A motor shaft must carry a shaker's platform round a circle 2.0 mm across, at up to 3,000 rpm. This part joins the shaft to the platform's bearing and carries the balance weight. Heights are from the top of the fixed chassis, on the motor's axis.

- Shaft: 5 mm, end at 11.5 mm with a 0.6 mm chamfer, flat 2 mm from the axis, facing the crank's direction.
- Platform bearing: bore 8 mm, inner ring 10.6 mm across, from 14 to 19 mm high. It must slide on, as a wave spring (8.2 x 10.6, 1.5 mm when loaded) pushes it up with 25 N.
- Balance weight: bore 13 mm, underside at 3.5 mm, two M2.5 screws at radius 9.2 mm, 60° either side of the crank's direction.
- A circuit board on the chassis comes within 13.5 mm of the axis.
- Radial load: 42 N, turning with the crank.
- 1,000 a year.

Everything here is round, on two axes 1 mm apart, so I turn it from 303 stainless bar and shift the work by 1.0 mm for the crank pin.

The pin is 7.985 mm across, which lets the bearing slide under the wave spring. With 42 N acting 4 mm above its shoulder, bending at the root is 42 x 4 / 50 = 3.4 MPa, so stiffness and fit matter, not strength.

The bore is blind and 10.5 mm deep. The hub seats on the shaft's end, which sets the height of the shoulder without measuring and takes the 25 N thrust. An M3 set screw bears on the shaft's flat from the crank's side, above the thin part of the weight.

A flange 24 mm across and 2.5 mm thick carries the weight and its two threads. It runs 1 mm above the chassis and 1.5 mm from the circuit board. The 12.95 mm body centres the weight.

CAD program (CadQuery, mm):

```python
"""Eccentric hub.

The solid's z = 0 is the hub's underside, 1 mm above the chassis top; the crank points to -x.
CHASSIS_Z, CHASSIS_TOP, CARRIER_Z and HUB_Z are heights above the shaker's underside.
"""

from math import cos, radians, sin
import cadquery as cq

SPOT_Z = 5
THROW = 1
POST_H = 30
CHASSIS_T = 6
CHASSIS_Z = SPOT_Z + POST_H
CHASSIS_TOP = CHASSIS_Z + CHASSIS_T
SHAFT_D = 5
SHAFT_L = 17.5
CRANK_BEARING = (8, 10.6, 16)
BEARING_H = 5
CRANK_D = CRANK_BEARING[0] - 0.015
CARRIER_Z = 55
WAVE_H = 1.5  # loaded height of the wave spring, between the hub's shoulder and the platform bearing at CARRIER_Z
HUB_Z, HUB_D, FLANGE_D, FLANGE_H, CRANK_L = CHASSIS_TOP + 1, 13, 24, 2.5, BEARING_H + WAVE_H
HUB_H, HUB_PLAY, SET_SCREW_Z = CARRIER_Z - WAVE_H - HUB_Z, 0.05, 7.5
HUB_BORE_L = CHASSIS_Z + SHAFT_L - HUB_Z  # the hub seats on the shaft's end


def polar(r, angle):
    return r * cos(radians(angle)), r * sin(radians(angle))


WEIGHT_SCREWS = [polar(9.2, 120), polar(9.2, 240)]


def rounds(points, d, z0, z1):
    return cq.Workplane("XY", origin=(0, 0, z0)).pushPoints(points).circle(d / 2).extrude(z1 - z0)


hub = (
    rounds([(0, 0)], FLANGE_D, 0, FLANGE_H)
    .union(rounds([(0, 0)], HUB_D - HUB_PLAY, FLANGE_H, HUB_H))
    .union(rounds([(-THROW, 0)], CRANK_D, HUB_H, HUB_H + CRANK_L))
    .faces(">Z")
    .edges()
    .chamfer(0.3)
    .cut(rounds([(0, 0)], SHAFT_D, 0, HUB_BORE_L - 0.5))
    .cut(rounds([(0, 0)], SHAFT_D - 0.2, 0, HUB_BORE_L))
    .cut(rounds(WEIGHT_SCREWS, 2.5, 0, FLANGE_H))
)
set_screw = cq.Workplane("YZ", origin=(0, 0, SET_SCREW_Z)).circle(3 / 2).extrude(-HUB_D)

result = hub.cut(set_screw)
```
